This pin joins a robot's forearm to its wrist; 300 a year. z runs along the pin, from the middle of the wrist's fork.

The forearm's end is an aluminium eye from z = −90 to +46, bored 52 mm. It stops at +46 because another link passes there. The pin sits fast in the eye and must not work loose when the arm warms by 50 K. A loose ring, 4 mm thick, lies on the eye's face at −90.

The wrist turns on two tapered roller bearings with 50 mm bores, whose inner rings are 24 mm wide. They start at z = ±94.3, each behind a 0.3 mm sealing washer that needs a shoulder at ±94. The more loaded bearing carries 12 kN in service, reversing, and about 25 kN in a rare hard stop. Covers close both ends, with their inner faces at ±126, so nothing may stand past that. It must be possible to fit and remove the pin without hammering on the bearings.

From the loaded bearing's middle to the eye's face is about 60 mm, so 12 kN bends the pin with 720 N m. At 52 mm diameter that is 52 MPa, and about 110 MPa in a hard stop, easy for 42CrMo4. The pin is turned, hardened and tempered, and ground where it fits.

Aluminium grows away from steel: 52 mm × 11 × 10⁻⁶ × 50 K = 0.03 mm. The seat is therefore 0.06 mm over size, and half the grip remains when warm. This allows nothing for the bore's tolerance: a bore to H7 may be 0.03 mm larger, and then no grip would remain. So each eye's bore is measured, and its pin's seat is ground 0.06 mm larger.

A 62 mm collar from z = 46 to 94 fills the gap beside the eye. It stops the pin when it is drawn in and is the shoulder for the near bearing. The far journal, 50.02 mm, slips into the 52 mm bore before the seat starts to bite.

No grinding wheel can make a sharp corner at the ends of the collar. The near journal has an undercut DIN 509 – F 0.6 × 0.3 at z = 94, or the sealing washer would ride on the wheel's radius. The undercut is 2.5 mm long and leaves the washer a flat shoulder from 53.6 to 60.4 mm across; at its bottom, 49.4 mm across, 12 kN bends the pin with only 12 MPa. At z = 46 a radius of 0.8 mm is enough, as the eye's bore has a 1 mm chamfer.

Each end has an M16 thread 28 mm deep, one for drawing the pin in and the other for drawing it out. Neither may be done cold. The eye is about 120 mm across and grips the seat with 40 MPa over 132 mm, so with friction of 0.07 to 0.15 the pin takes 60 to 130 kN to move; an M16 rod of class 8.8 bears about 90 kN. So the eye is first warmed by 80 K. It then grows by 0.09 mm and the cold pin slips in; the rod holds the collar against the eye until that has cooled. On the way out the pin warms too, but only a quarter of the grip is left, 15 to 30 kN. The pin is 235 mm long, ending at ±117.5.

The model, in build123d:

```python
"""Wrist pin."""

import functools
import math
from collections import namedtuple
from build123d import *

RIM_BREAK = 1
PIN_D = 50
PIN_SEAT = 52
BEARING_W = 24
PRESS = 0.03
COLLAR_D, COLLAR_T = 62, 4  # diameter of the pin's collar and of the loose ring on the other side; thickness of that ring. The collar ends as far out as the ring
JOURNAL_FIT = 0.02
WRIST_LUG = 90
FORE_NEAR = 44
FORE_EYE = FORE_NEAR + 2  # the wrist's eye ends short of the upper link, which passes over the pin's long collar when the forearm runs into its upper stop
PITCHES = {3: 0.5, 4: 0.7, 5: 0.8, 6: 1, 8: 1.25, 10: 1.5, 12: 1.75, 16: 2, 20: 2.5}
POINT = math.tan(math.radians(31))  # a drill's cone, per radius


def up(z, x=0, y=0):
    return Plane((x, y, z), (1, 0, 0), (0, 0, 1))


def down(z, x=0, y=0):
    return Plane((x, y, z), (1, 0, 0), (0, 0, -1))


def lathe(outer, inner=(), rounds=()):
    """A body of revolution about Z from (diameter, z) along its outside and along its bore, both with z rising. rounds: corners to be rounded (diameter, z, radius)."""
    inner = list(inner) or [(0, outer[0][1]), (0, outer[-1][1])]
    with BuildPart() as turned:
        with BuildSketch(Plane.XZ) as section:
            Polygon(*[(d / 2, z) for d, z in list(outer) + inner[::-1]], align=None)
            for d, z, r in rounds:
                fillet(section.vertices().sort_by_distance((d / 2, z, 0))[0], r)
        revolve(section.sketch, Axis.Z)
    return turned.part


def stepped(z, *steps, edge=0.5, bore=False):
    """(diameter, z) along steps (diameter, up to z) that start at z; outer corners are chamfered."""
    way, points = (-1 if bore else 1), []
    for k, (d, end) in enumerate(steps):
        free = [not 0 <= j < len(steps) or way * (d - steps[j][0]) > 2 * edge for j in (k - 1, k + 1)]
        points += [(d - way * 2 * edge, z), (d, z + edge)] if free[0] and edge and d else [(d, z)]
        points += [(d, end - edge), (d - way * 2 * edge, end)] if free[1] and edge and d else [(d, end)]
        if k and 0 < abs(d - steps[k - 1][0]) < 0.5:  # a relief begins with a shallow ramp
            j = len(points) - 2 - free[1]
            j, shift = (j, 1) if d < steps[k - 1][0] else (j - 1, -1)
            points[j] = (points[j][0], points[j][1] + shift)
        z = end
    return points


Holes = namedtuple("Holes", "name plane spots kind d depth")
CLEAR = {3: 3.4, 4: 4.5, 5: 5.5, 6: 6.6, 8: 9, 10: 11, 12: 13.5, 16: 17.5, 20: 22}
COUNTERBORE = {6: 11, 8: 15, 10: 18, 12: 20}
SINK = 13.5


def tap_drill(d):
    return {8: 6.8, 12: 10.2}.get(d, round(d - PITCHES[d], 1))


@functools.cache
def hole_shape(kind, d, depth):
    bore = {"tap": tap_drill, "sink": CLEAR.get, "counterbore": CLEAR.get}.get(kind, float)(d)
    end = depth + 3 * PITCHES[d] if kind == "tap" else depth
    mouth = {"drill": lambda: [(d, 0)], "tap": lambda: [(bore, -depth), (d, -depth), (d, 0)], "ream": lambda: [(d, -0.8), (d + 1.6, 0)], "sink": lambda: [(bore, (bore - SINK) / 2), (SINK, 0)],
             "mouth": lambda: [(d, -RIM_BREAK), (d + 2 * RIM_BREAK, 0)],
             "counterbore": lambda: [(bore, -d - 0.5), (COUNTERBORE[d], -d - 0.5), (COUNTERBORE[d], 0)]}[kind]()
    tip = [(0, -end - bore / 2 * POINT)] if bore <= 25 else [(0, -end)]
    return lathe(tip + [(bore, -end)] + mouth + [(mouth[-1][0], 2)], [(0, 2)])


def drilled(table):
    """The cutters for a table of holes."""
    return [hole_shape(h.kind, h.d, h.depth).moved(h.plane.location * Pos(*spot)) for h in table for spot in h.spots]


def both_faces(at, middle, half):
    return up(middle + half, *at), down(middle - half, *at)


def undercut(d, z):
    """DIN 509 - F 0.6 x 0.3 where a journal of diameter d rises from a shoulder at z; its third point is the corner to be rounded."""
    return [(d + 3.6, z), (d + 0.75, z - 0.2), (d - 0.6, z - 0.2), (d - 0.6, z + 1.4), (d, z + 2.5)]


def pin_profile(lug, collar, tight):
    """Tight in the lug, up to its collar; the far journal passes freely through the lug's bore. Both corners beside the collar leave room for the grinding wheel."""
    end = lug + COLLAR_T + BEARING_W - 0.5
    journal, seat = PIN_D + JOURNAL_FIT, PIN_SEAT + tight
    near, relief = stepped(0, (seat, collar), (COLLAR_D, lug + COLLAR_T), (journal, end), edge=0.8)[2:], undercut(journal, lug + COLLAR_T)
    outer = [(journal - 1.6, -end), (journal, 0.8 - end), (journal, 1 - lug), (seat, 4 - lug), *near[:-3], *relief, *near[-2:]]  # the undercut replaces the sharp corner
    return outer, [], [(seat, collar, 0.8), (*relief[2], 0.6)]


def puller_holes(profile):
    """A hollow jack on the fork draws the pin in by one thread, and out by the other, with the eye warmed by 80 K; cold, the pin could overload the rod."""
    return [Holes("puller", plane, [(0, 0)], "tap", 16, 28) for plane in both_faces((0, 0), 0, profile[0][-1][1])]


WRIST_PIN = pin_profile(WRIST_LUG, FORE_EYE, 2 * PRESS)


def turned(profile, holes=(), *cuts):
    with BuildPart() as piece:
        add(lathe(*profile))
        if holes or cuts:
            add([*drilled(holes), *cuts], mode=Mode.SUBTRACT)
    return piece.part


result = turned(WRIST_PIN, puller_holes(WRIST_PIN))
```
